- Purpose: seal a sliding copper cylinder on a fixed aluminium piston, and keep the two metals apart. The pair compresses SF6 to blow out an arc.
- Cylinder bore: 100.06 mm.
- Piston: 99 mm diameter, with a groove 12 mm high whose floor is 97 mm in diameter. The piston is one piece, so the ring must get over its head.
- Motion: the cylinder slides 95 mm at up to about 3.4 m/s, for 3,000 operations. No grease is allowed in the gas.
- The compressed gas leaves through ten holes of 10 mm; leakage past the ring must be small beside that.
- Temperature: −25 °C to 105 °C (40 °C air plus 65 K of heating by the current).
- Needed: 600 a year.

With no grease allowed, the ring is of PTFE, which slides dry on copper. It is turned from tube, parted off and split.

It is 97 mm inside, 99.9 mm outside and 11.7 mm high. The groove's floor backs it, so it guides the cylinder as well as sealing it. It stands 0.45 mm proud of the piston and at 20 °C leaves 0.08 mm to the bore on each side, so the metals do not touch.

The split lets it open over the piston's head. Its gap must also take up heat: from 20 to 105 °C PTFE grows by about 1.4%, of which 0.4% comes in a step just above 20 °C, and copper by 0.14%. Round the ring that is 3.9 mm more than the copper (310 mm × 0.0126), so a gap of 3 mm would close.

Three sizes keep the ring from binding when hot:
- Gap: 5 mm, of which 1.1 mm is left at 105 °C.
- Height: 11.7 mm. A ring as high as its groove would outgrow it by 0.15 mm (12 × (0.014 − 0.0018)); this one keeps 0.16 mm of play.
- Outside: 99.9 mm. On each side the piston grows 0.089 mm, the ring's wall 0.020 mm and the bore only 0.072 mm; the difference of 0.04 mm would use up the play of 0.03 mm that a ring of 100 mm has, and leaves this one 0.04 mm.

At 20 °C the gap and the play leave about 33 mm² to leak through (5 × 1.53 + 314 × 0.08), 4% of the 785 mm² of blast holes.

CAD program (OpenSCAD, mm):

```openscad
// Piston ring.

$fn = 360;

PISTON_GROOVE = 97;
RING_H = 11.7;  // in a groove of 12: PTFE outgrows the piston when hot
RING_GAP = 5;  // closes by 3.9 when hot
RING_D = 99.9;  // in a bore of 100.06: heat takes 0.04 of the play on each side

linear_extrude(RING_H)
    difference() {
        circle(d = RING_D);
        circle(d = PISTON_GROOVE);
        translate([0, -RING_GAP / 2])
            square([RING_D, RING_GAP]);
    }
```
